The upper body of a robot waitress stands on a small steel waist plate, held by four leaning posts above a wider steel deck; this is the front post, used on both sides, 600 a year. Taking the robot's upright axis and the deck's top as datum, its foot is centred 142 mm out and 100 mm forward, and its head 55 mm out and 13 mm forward against the waist plate's underside, 518 mm higher. With full trays held out in front and someone pushing the figure, it carries up to about 400 N along its length, and it must not let the body sway noticeably.

Foot and head differ by 87 mm in both directions, so the post leans 13.4 degrees along the diagonal and is 532 mm long. I use square S235 tube, 20 mm with a 1.5 mm wall, welded to deck and plate.

The load is small: 400 N on 105 mm² is 3.8 MPa, and the buckling load with hinged ends, about 43 kN, lies above the 25 kN at which the tube would yield. The section is there for stiffness and for an easy weld on a flat-sided end.

Both ends are sawn level, so they stand flat on the two plates without packing. The tube is turned so that two of its sides face along the lean. Each end is then one plain mitre of 13.4 degrees, and the two cuts are parallel. The saw is set once. Because the ends match, the same piece fits left and right by turning it, and no second drawing is needed.

The model, in FreeCAD:

```python
"""Front post, drawn along its own axis: the origin is the middle of its foot, z runs up the tube and x points away from the lean.
The sizes below are in the robot's axes: heights from the floor, x out from the upright axis, the front at -y."""

import math

import FreeCAD as App
import Part
from FreeCAD import Vector

WAIST_Z = 925
TOP_DECK_Z = 400
TOP_DECK_T = 3
MAST_Z = TOP_DECK_Z + TOP_DECK_T
WAIST_T = 4
POST = (20, 1.5)
FRONT_POST = ((142, -100), (55, -13))


def post_ends(post, side=1):
    return Vector(side * post[0][0], post[0][1], MAST_Z), Vector(side * post[1][0], post[1][1], WAIST_Z - WAIST_T)


def lean_of(foot, head):
    return (head - foot).getAngle(Vector(0, 0, 1))


def rounded_bar(side, radius, z, height):
    """A square bar about the z axis, its long edges rounded."""
    bar = Part.makeBox(side, side, height, Vector(-side / 2, -side / 2, z))
    return bar.makeFillet(radius, [e for e in bar.Edges if e.BoundBox.ZLength > height / 2])


def make_tube(section, foot, head):
    """A square tube, both ends sawn level."""
    (side, wall), length, lean = section, (head - foot).Length, lean_of(foot, head)
    outer = rounded_bar(side, 2 * wall, -side, length + 2 * side)
    inner = rounded_bar(side - 2 * wall, wall, -side, length + 2 * side)
    tube = outer.cut(inner)

    # the space between the two saw cuts
    drop = side * math.tan(lean)
    between = Part.Face(Part.makePolygon([
        Vector(-side, -side, drop),
        Vector(side, -side, -drop),
        Vector(side, -side, length - drop),
        Vector(-side, -side, length + drop),
        Vector(-side, -side, drop),
    ])).extrude(Vector(0, 2 * side, 0))
    return tube.common(between)


result = make_tube(POST, *post_ends(FRONT_POST))
Part.show(result)
```
